- Guides 25 l/min of shielding gas round the arc of a 500 A robot welding torch. Operators take it off by hand to clean it or to change the tip.
- Datum: the shoulder of the nozzle seat, 26 mm in diameter, on which the nozzle stops.
- Seat, going forward: a 22.44 mm pilot to 2 mm; an O-ring of 1.5 mm cord in a 20.1 mm groove to 4.5 mm; a male M22 x 1.5 thread to 27 mm.
- Inside: a ceramic distributor, 20.2 mm in diameter from 28 to 33 mm and 17 mm up to 50 mm; then a 14.2 mm collar up to 55 mm; then the 10 mm contact tip, whose end lies at 75 mm and should sit about 1 mm inside the nozzle.
- The front must enter a 30 mm gap.
- Knocks of 150 N from the side at the face.
- Arc heat, which has to leave through the seat, and spatter. 500 a year.

Heat decides the material. Copper carries it from the face back to the seat, through 22 mm of thread and the shoulder. Nickel plating, 8 µm thick, helps spatter to come off.

The nozzle is turned, 76 mm long, so the tip ends 1 mm inside. The outside grows from 20 mm at the face to 26 mm at the grip, which stays inside the gap. A knurl from 59 to 67 mm behind the face gives the fingers hold.

The bore is 16 mm at the mouth and opens to 19 mm round the distributor's nose, leaving 1 mm a side for gas. Behind the thread, a plain 22.5 mm bore squeezes the O-ring by a fifth (1.2 mm of room for 1.5 mm of cord) and runs on the pilot.

The thinnest wall is 1.05 mm, where a shallow outside vee meets the thread relief. There 150 N x 48 mm gives about 17 MPa.

The model, in FreeCAD:

```python
"""Gas nozzle. z runs back from its face; the brief's datum, the seat's shoulder, lies at z = 76."""

import math
import FreeCAD as App
import Part
from FreeCAD import Vector

EDGE = 0.3
LEAD_IN = 0.5
NOZZLE_LENGTH = 76
NOZZLE_FACE_D, NOZZLE_D, NOZZLE_GRIP_D = 20, 25, 26
NOZZLE_TAPER, NOZZLE_GRIP_FROM = 23, 49
NOZZLE_GROOVE_FROM, NOZZLE_GROOVE_D = 47.4, 24.4  # a shallow vee before the grip
KNURL_FROM, KNURL_TO, KNURL_DEPTH, KNURL_TEETH = 59, 67, 0.3, 80  # DIN 82 RAA 1.0
NOZZLE_MOUTH, NOZZLE_THROAT, NOZZLE_THROAT_FROM = 16, 17.5, 12
NOZZLE_BORE, NOZZLE_FLARE_FROM, NOZZLE_FLARE_TO, NOZZLE_CORE_FROM = 19, 13.5, 21, 41
NOZZLE_THREAD, NOZZLE_PITCH, NOZZLE_THREAD_FROM, NOZZLE_THREAD_TO = 22, 1.5, 48.5, 71  # M22 x 1.5
NOZZLE_RELIEF_D, NOZZLE_RELIEF_WIDTH = 22.3, 2.5
NOZZLE_SEAL_BORE = 22.5
NOZZLE_CORE = NOZZLE_THREAD - NOZZLE_PITCH


def cone(large, small, angle=118):
    """Length of a drill's cone between two diameters."""
    return (large - small) / 2 / math.tan(math.radians(angle / 2))


NOZZLE_GROOVE = [
    (NOZZLE_D, NOZZLE_GROOVE_FROM), (NOZZLE_GROOVE_D, NOZZLE_GRIP_FROM - cone(NOZZLE_GRIP_D, NOZZLE_GROOVE_D, 90)), (NOZZLE_GRIP_D, NOZZLE_GRIP_FROM)]
NOZZLE_OUTSIDE = [
    (NOZZLE_FACE_D - 2 * EDGE, 0), (NOZZLE_FACE_D, EDGE), (NOZZLE_D, NOZZLE_TAPER), *NOZZLE_GROOVE,
    (NOZZLE_GRIP_D, NOZZLE_LENGTH - EDGE), (NOZZLE_GRIP_D - 2 * EDGE, NOZZLE_LENGTH)]
NOZZLE_INSIDE = [
    (NOZZLE_MOUTH + 2 * EDGE, 0), (NOZZLE_MOUTH, EDGE), (NOZZLE_MOUTH, NOZZLE_THROAT_FROM - cone(NOZZLE_THROAT, NOZZLE_MOUTH, 140)),
    (NOZZLE_THROAT, NOZZLE_THROAT_FROM), (NOZZLE_THROAT, NOZZLE_FLARE_FROM), (NOZZLE_BORE, NOZZLE_FLARE_TO),
    (NOZZLE_BORE, NOZZLE_CORE_FROM), (NOZZLE_CORE, NOZZLE_CORE_FROM),
    (NOZZLE_CORE, NOZZLE_THREAD_FROM - NOZZLE_RELIEF_WIDTH), (NOZZLE_RELIEF_D, NOZZLE_THREAD_FROM - NOZZLE_RELIEF_WIDTH),
    (NOZZLE_RELIEF_D, NOZZLE_THREAD_FROM), (NOZZLE_THREAD, NOZZLE_THREAD_FROM), (NOZZLE_THREAD, NOZZLE_THREAD_TO),
    (NOZZLE_SEAL_BORE, NOZZLE_THREAD_TO), (NOZZLE_SEAL_BORE, NOZZLE_LENGTH - 2 * LEAD_IN), (NOZZLE_SEAL_BORE + 2 * EDGE, NOZZLE_LENGTH)]


def half_section(profile):
    """The face between a profile and the z axis."""
    points = [Vector(0, 0, profile[0][1]), *[Vector(d / 2, 0, z) for d, z in profile], Vector(0, 0, profile[-1][1])]
    return Part.Face(Part.makePolygon(points + points[:1]))


outside = half_section(NOZZLE_OUTSIDE).revolve(Vector(0, 0, 0), Vector(0, 0, 1), 360)
inside = half_section(NOZZLE_INSIDE).revolve(Vector(0, 0, 0), Vector(0, 0, 1), 360)
nozzle = outside.cut(inside)

grip_r = NOZZLE_GRIP_D / 2
corners = [
    Vector(grip_r + KNURL_DEPTH, 0, KNURL_FROM), Vector(grip_r, KNURL_DEPTH, KNURL_FROM),
    Vector(grip_r - KNURL_DEPTH, 0, KNURL_FROM), Vector(grip_r, -KNURL_DEPTH, KNURL_FROM)]
notch = Part.Face(Part.makePolygon(corners + corners[:1])).extrude(Vector(0, 0, KNURL_TO - KNURL_FROM))
knurl = [notch.rotated(Vector(0, 0, 0), Vector(0, 0, 1), i * 360 / KNURL_TEETH) for i in range(KNURL_TEETH)]
nozzle = nozzle.cut(knurl)

result = nozzle
Part.show(result)
```
